The knob is what a wet hand pulls to take the lid off a kettle, with up to 32 N, while the lid is near 100 °C. Taking the lid's top as datum, it stands on a thin metal cup, 16 mm across outside and 15.2 mm inside, 9 mm high, narrowing to about 12 mm inside at its 0.4 mm floor; a 4.2 by 16 mm tapping screw comes up through a 0.8 mm washer, the 0.5 mm lid and that floor. The handle's grip passes 51 mm above the lid's top, 14 mm off the axis, and fingers need 22 mm between the two; make 100,000 a year.

It must stay cool enough to hold and stiff when hot, so it is phenolic, pressed and painted. The head is 28 mm across and 17.5 mm high, domed above; below the rim it draws in to 16 mm across, in a slight swell of 16 mm radius, so that the fingertips get under it. Its dome stays about 26 mm from the grip.

A spigot, tapering from 14 to 10 mm, reaches down into the cup and bears on its floor. That keeps the clamping force off the cup's thin wall.

The screw loses 1.7 mm in washer, lid and floor, so 14.3 mm of it is in the knob. Its blind hole is 19 mm deep, which leaves room for chips and the point. The hole is 3.8 mm at the mouth and narrows with the core's draft to about 3.7 mm halfway along the thread. The screw's 3.4 mm point holds nothing, which leaves 10.9 mm of full thread. The pull shears the phenolic around it with only 32 N / (π × 4.2 × 10.9 mm²) = 0.22 MPa.

The mould parts at the rim, the widest place, where the line shows least.

The part in FreeCAD (millimetres):

```python
"""Knob. Z = 0 is the foot of its head, 9.1 above the lid's top; the collar is the metal cup that it stands on."""

import math

import FreeCAD as App
import Part
from FreeCAD import Vector

COLLAR_T = 0.4
COLLAR_H = 9
COLLAR_R = 8
KNOB_R, KNOB_H, KNOB_RIM, KNOB_UNDER = 14, 17.5, 7.5, 16
KNOB_LIFT = COLLAR_H + 0.1  # the knob's spigot bears on the collar's floor
SPIGOT_R = (7, 5)
KNOB_PILOT = 3.8
KNOB_PILOT_DEPTH = 19
CORE_DRAFT = 0.6

spigot_z = COLLAR_T - KNOB_LIFT
crown_h = KNOB_H - KNOB_RIM
crown_r = (KNOB_R**2 + crown_h**2) / (2 * crown_h)  # level at the top, down to the rim


def bulged_arc(start, end, radius):
    """Arc in the XZ plane that bulges to the left of the way from start to end."""
    chord = end - start
    sag = radius - math.sqrt(radius**2 - (chord.Length / 2) ** 2)
    middle = (start + end) * 0.5 + Vector(-chord.z, 0, chord.x) * (sag / chord.Length)
    return Part.Arc(start, middle, end).toShape()


foot = Vector(COLLAR_R, 0, 0)
top = Vector(0, 0, KNOB_H)
rim = Vector(KNOB_R, 0, KNOB_RIM)
spigot = Part.makePolygon(
    [
        foot,
        Vector(SPIGOT_R[0], 0, 0),
        Vector(SPIGOT_R[1], 0, spigot_z),
        Vector(0, 0, spigot_z),
        top,
    ]
)
profile = Part.Wire(
    spigot.Edges + [bulged_arc(top, rim, crown_r), bulged_arc(rim, foot, KNOB_UNDER)]
)
knob = Part.Face(profile).revolve(Vector(0, 0, 0), Vector(0, 0, 1), 360)

pilot = Part.makeCone(
    KNOB_PILOT / 2,
    KNOB_PILOT / 2 - KNOB_PILOT_DEPTH * math.tan(math.radians(CORE_DRAFT)),
    KNOB_PILOT_DEPTH,
    Vector(0, 0, spigot_z),
)

result = knob.cut(pilot)
Part.show(result)
```
